- Front half of a robot finger's first segment: it holds motor and reducer and carries the next joint. Datum: joint centre; x along the joint's axis, y to the finger's back, z to the tip.
- Motor: 15 mm can, 6 mm boss, axis at x 0.5, face at z -13; removable rearward without disturbing the gears.
- Gears: x -5.8 to 4.7, up to 18.4 mm across. Three fixed planets need 2 mm pins at 4.95 mm radius, on the left.
- Bearings: 2 × 6 × 2.3 mm at x -8.45 to -6.15; 2 × 4 × 1.2 mm at x 6.1 to 7.3.
- Idler on a 2 × 6 × 2.3 mm bearing: z -13.5, x -10.25 to -7.95. Rope load 71 N, up to 1.75 mm from x -7.8.
- A 0.4 mm rope wraps the joint at 5 mm radius, x 6.1 to 7.3, keyed by a 1.5 mm nipple.
- A motor cover joins at z -20, with two M1.6 screws.
- The next segment turns through 112° between side plates at x -8, recessed for the bearing, and x 7.5. With the finger straight, its frame ends at z 5.1 on the back, as a stop.
- Joint torque 0.54 N m; 40 a year.

Finger width rules this part, so each wall does several jobs. The left cheek is 2 mm thick and holds both the large bearing and the three planet pins. The bearing stands 0.65 mm proud, which leaves a 0.35 mm lip behind it. The right cheek ends in a 9.6 mm drum for the thin rope, with the small bearing inside and a hole for the nipple.

The idler runs on a stub milled from the solid. At 71 N × 1.75 mm, a 1.98 mm stub sees about 163 MPa. Aluminium 7075-T6 keeps a factor of about three to yield there.

The motor slides from the rear into a 15.05 mm bore, up to a 2.6 mm wall with a hole for its boss. An M2 set screw grips the can, so the motor comes out and the gears stay. Beside the bore the walls are down to 0.8 mm.

The housing is milled from a block in four set-ups, with the set screw's thread tapped in a jig.

The part in build123d (millimetres):

```python
"""Gear housing."""

from collections import namedtuple
from contextlib import contextmanager
from math import acos, cos, radians, sin, tan
from build123d import *

PIN_PRESS = 2  # for the turned pins of the fixed planets
Bearing = namedtuple("Bearing", "piece d width seat lip land")
SMALL = Bearing("Bearing", 4, 1.2, 3.995, 3.4, 2.7)  # 672, static rating 40 N
LARGE = Bearing("Large bearing", 6, 2.3, 5.995, 5.4, 3.1)  # 692, static rating 98 N: on the joint's left side and in the idler
LEAD_IN = 0.3
LAND_H = 0.15
PITCH = {1.6: 0.35, 2: 0.4, 2.5: 0.45, 3: 0.5, 6: 1}
MOTOR_D = 15
MOTOR_SEAT = 15.05
MOTOR_BOSS = 6
MOTOR_X, MOTOR_FACE, WALL_FACE = 0.5, -13, -10.4  # from the joint that it drives
GRIP_Z = -14.6
GRIP_ANGLE = 50
MODULE = 0.3
SUN_Z = 11
PLANET_Z = 22
ORBIT = MODULE * (SUN_Z + PLANET_Z) / 2
FIXED_PLANETS = (90, 210, 330)
PLANET_PIN_HEAD = (2.6, 0.4)
PLANET_PIN_BORE = 2.7
LEFT, RIGHT, PALM, BACK, EDGE = -7.8, 8.8, -8.5, 10, 1
CHEEKS, CHEEK_R, STOP_Z = (-5.8, 4.7), 9.6, 5
SEAM, PIP_BEARING_X = -20, -8.45
CUP_SCREWS = [(-5.6, 7.6), (6.8, -6.5)]
TIP_ROPE = 0.4  # 7 x 7, breaks at 115 N; it carries up to 27 N
DRUM_PITCH_R = 5
ROPE_FLOOR, ROPE_TOP = 6.1, 7.3  # the fingertip rope runs between these faces
DRUM_NIPPLE = (1.5, 2.5, 0.5)
NIPPLE_PLAY = 0.05
DRUM_ANCHOR = 320
IDLER_Z = -13.5
IDLER_X = (-10.3, -7.95)
IDLER_STUB, IDLER_BEARING_X = 1.98, IDLER_X[1] - LARGE.width
X, Y, Z = Vector(1, 0, 0), Vector(0, 1, 0), Vector(0, 0, 1)
CUT, KEEP = Mode.SUBTRACT, Mode.INTERSECT


def polar(r, angle, centre=(0, 0)):
    return centre[0] + r * cos(radians(angle)), centre[1] + r * sin(radians(angle))


def outline(*corners):
    """A face through corners (u, v), or (u, v, radius) where they are rounded."""
    points, ends = [Vector(c[0], c[1]) for c in corners], []
    for k, corner in enumerate(corners):
        p = points[k]
        a, b = (points[k - 1] - p).normalized(), (points[(k + 1) % len(points)] - p).normalized()
        r, half = corner[2] if len(corner) > 2 else 0, acos(a.dot(b)) / 2
        ends.append((p + a * (r / tan(half)), p + (a + b).normalized() * (r / sin(half) - r), p + b * (r / tan(half))) if r else (p,))
    edges = []
    for end, following in zip(ends, ends[1:] + ends[:1]):
        if len(end) > 1:
            edges.append(Edge.make_three_point_arc(*end))
        if (following[0] - end[-1]).length > 1e-6:
            edges.append(Edge.make_line(end[-1], following[0]))
    face = Face(Wire(edges))
    return face if face.normal_at().Z > 0 else -face


def oblong(u, v, radius=0):
    return outline((u[0], v[0], radius), (u[1], v[0], radius), (u[1], v[1], radius), (u[0], v[1], radius))


def discs(d, *centres, mode=Mode.ADD):
    with Locations(*centres):
        Circle(d / 2, mode=mode)


def round_off(sketch, radius, *spots):
    """Rounds the sketch's corners nearest to these spots."""
    fillet([sketch.vertices().sort_by_distance(spot)[0] for spot in spots], radius)


@contextmanager
def along(axis, start, end, mode=Mode.ADD):
    """A sketch, extruded from start to end. Along X it is drawn in (y, z), along Y in (x, z), along Z in (x, y)."""
    low, high = sorted((start, end))
    plane = Plane.YZ.offset(low) if axis is X else Plane.XZ.offset(-high) if axis is Y else Plane.XY.offset(low)
    with BuildSketch(plane) as sketch:
        yield sketch
    extrude(sketch.sketch, high - low, dir=plane.z_dir, mode=mode)


def spot(axis, level, u, v):
    return Vector(level, u, v) if axis is X else Vector(u, level, v) if axis is Y else Vector(u, v, level)


def sink(axis, start, way, profile, centres):
    """Cuts a round hole of this (radius, depth) profile at each centre."""
    face = Plane.XZ * outline((0, 0), *profile, *([(0, profile[-1][1])] if profile[-1][0] else []))
    cutter = Solid.revolve(face, 360, Axis.Z)
    add([Plane(spot(axis, start, *c), z_dir=axis * way) * cutter for c in centres], mode=CUT)


def holes(axis, start, end, d, *centres):
    sink(axis, start, 1 if end > start else -1, [(d / 2, 0), (d / 2, abs(end - start))], centres)


def tapped(axis, start, end, d, *centres):
    """A blind thread, with its tap drill run on by two pitches."""
    depth, core = abs(end - start), (d - PITCH[d]) / 2
    floor = depth + 2 * PITCH[d]
    sink(axis, start, 1 if end > start else -1, [(d / 2, 0), (d / 2, depth), (core, depth), (core, floor), (0, floor + 0.6 * core)], centres)


def seats(axis, start, end, d, *centres, lead=LEAD_IN):
    """A bore with a lead-in, for a bearing or a motor."""
    sink(axis, start, 1 if end > start else -1, [(d / 2 + lead, 0), (d / 2, lead), (d / 2, abs(end - start))], centres)


def bearing_seats(axis, start, end, kind, *centres, depth=None):
    """A seat as deep as the bearing is wide, unless a depth is given, and the hole through its lip."""
    seats(axis, start, start + (depth or kind.width) * (1 if end > start else -1), kind.seat, *centres)
    holes(axis, start, end, kind.lip, *centres)


def lands(axis, start, way, *centres, kind=SMALL):
    """Raised rings that bear on a bearing's inner ring alone."""
    with along(axis, start, start + way * LAND_H):
        discs(kind.land, *centres)


def slanted(mouth, d, depth):
    """A hole that goes in against the z of this plane."""
    add(mouth.offset(-depth) * Solid.make_cylinder(d / 2, depth + d), mode=CUT)


def motor_seat(rear):
    """Bore and pilot for a motor, which comes in from the rear."""
    seats(Z, rear, MOTOR_FACE, MOTOR_SEAT, (MOTOR_X, 0))
    holes(Z, MOTOR_FACE, WALL_FACE, MOTOR_BOSS + 0.02, (MOTOR_X, 0))


def grip_plane(z, angle, above):
    """Where a set screw's top lies, so far above the motor's can."""
    return Plane((*polar(MOTOR_D / 2 + above, angle, (MOTOR_X, 0)), z), x_dir=Z, z_dir=(*polar(1, angle), 0))


def grip_hole(z, angle=GRIP_ANGLE):
    slanted(grip_plane(z, angle, 4), 2, 4.3)


def reducer_holes(right, left_kind, right_kind=SMALL):
    """A bearing seat in each cheek, and the seats of the fixed planets' pins in the left one."""
    pins = [polar(ORBIT, a) for a in FIXED_PLANETS]
    bearing_seats(X, LEFT, CHEEKS[0], left_kind, (0, 0), depth=PIP_BEARING_X + left_kind.width - LEFT)
    bearing_seats(X, right, CHEEKS[1], right_kind, (0, 0))
    holes(X, LEFT, CHEEKS[0], PIN_PRESS, *pins)
    holes(X, LEFT, LEFT + PLANET_PIN_HEAD[1], PLANET_PIN_BORE, *pins)


def section(edge=(EDGE, EDGE, 0, 0), left=LEFT, right=RIGHT, palm=PALM, back=BACK):
    """A link's section; edge: the chamfers at back left, back right, palm right and palm left."""
    a, b, c, d = edge
    corners = [(left, back - a), (left + a, back), (right - b, back), (right, back - b), (right, palm + c), (right - c, palm), (left + d, palm), (left, palm + d)]
    return outline(*dict.fromkeys(corners))


def curl_housing():
    """The front half of a proximal segment: motor wall, two cheeks, and the drum of the fingertip rope."""
    with along(X, LEFT, RIGHT) as side:
        add(oblong((PALM, BACK), (SEAM, STOP_Z)))
        Circle(CHEEK_R)
        add(oblong((-12, PALM), (SEAM, 12)), mode=CUT)
        round_off(side, 1.1, (8.2, STOP_Z))
    with along(X, ROPE_FLOOR, RIGHT, CUT):
        add(oblong((-12, 12), (WALL_FACE, 12)))
    with along(X, *CHEEKS, CUT):
        add(oblong((-12, 12), (WALL_FACE, 12)))
    with along(X, ROPE_FLOOR, ROPE_TOP):
        Circle(DRUM_PITCH_R - TIP_ROPE / 2)
    with along(X, ROPE_TOP, RIGHT, CUT):
        add(oblong((-12, 12), (-12, 12)))
    with along(Z, SEAM, 12, KEEP):
        add(section())
    reducer_holes(ROPE_TOP, LARGE)
    holes(X, ROPE_TOP, CHEEKS[1], DRUM_NIPPLE[0] + NIPPLE_PLAY, polar(DRUM_PITCH_R, DRUM_ANCHOR))
    grip_hole(GRIP_Z)


with BuildPart() as housing:
    curl_housing()
    with along(X, IDLER_BEARING_X, LEFT):
        discs(IDLER_STUB, (0, IDLER_Z))
    lands(X, LEFT, -1, (0, IDLER_Z), kind=LARGE)
    motor_seat(SEAM)
    tapped(Z, SEAM, SEAM + 4.2, 1.6, *CUP_SCREWS)

result = housing.part
```
